Under the dome of a spraying drone, a platform must carry about 0.2 kg of electronics on three soft rubber mounts, which have M3 threads at radius 64 mm, at 90°, 210° and 330° from +x. Measured from its centre, a flight controller of 40 × 44 mm sits in the middle, modules of 24 × 40 and 22 × 36 mm sit at x = −54 and +53, an antenna bracket needs M3 holes at x = ±34, y = 0, and a small circuit board of 60 × 32 mm stands on M3 spacers at x = ±26, y = −53. One lead drops from the controller's front side to a board below and three from its rear side to units under the tank, the dome leaves a radius of 92 mm at this level, and 1,000 are needed a year.

Everything here sits on one level, so a flat plate is enough. It is laser-cut from 2 mm 6061-T6, tumbled and anodised; at 1,000 a year a stamping tool isn't needed, and holes can move when a module changes.

The disc is 152 mm across. That holds the outermost corner of the circuit board, about 75 mm out, and leaves 16 mm to the dome for the mounts to move. All holes are 3.4 mm, for M3. The mount holes keep 10 mm of metal to the rim.

Two slots, 50 × 16 mm, lie at y = ±32. Their near edges are 2 mm from the controller's sides, so its leads turn straight down. The width leaves room for rubber edging, which a bare cut edge needs where leads rub in vibration. The plate weighs about 90 g, a useful inertia on soft mounts.

The part in CadQuery (millimetres):

```python
"""Deck."""

import math
import cadquery as cq

CLEAR_M3 = 3.4
PLATE_T = 2
DAMPER_R = 64
DAMPER_ANGLES = (90, 210, 330)
DECK_R = 76
DECK_SLOT = (50, 16)
DECK_SLOT_Y = 32
BRIDGE_PITCH = 68
DRIVER_Y = -53
DRIVER_PITCH = 52
SIDES = (1, -1)


def polar(r, angle, *z):
    return (r * math.cos(math.radians(angle)), r * math.sin(math.radians(angle)), *z)


BRIDGE_HOLES = [(s * BRIDGE_PITCH / 2, 0) for s in SIDES]
DRIVER_HOLES = [(s * DRIVER_PITCH / 2, DRIVER_Y) for s in SIDES]

deck = (
    cq.Workplane("XY")
    .circle(DECK_R)
    .extrude(PLATE_T)
    .cut(
        cq.Workplane("XY")
        .pushPoints([(0, s * DECK_SLOT_Y) for s in SIDES])
        .slot2D(*DECK_SLOT)
        .extrude(PLATE_T)
    )
    .cut(
        cq.Workplane("XY")
        .pushPoints([polar(DAMPER_R, angle) for angle in DAMPER_ANGLES] + BRIDGE_HOLES + DRIVER_HOLES)
        .circle(CLEAR_M3 / 2)
        .extrude(PLATE_T)
    )
)

result = deck
```
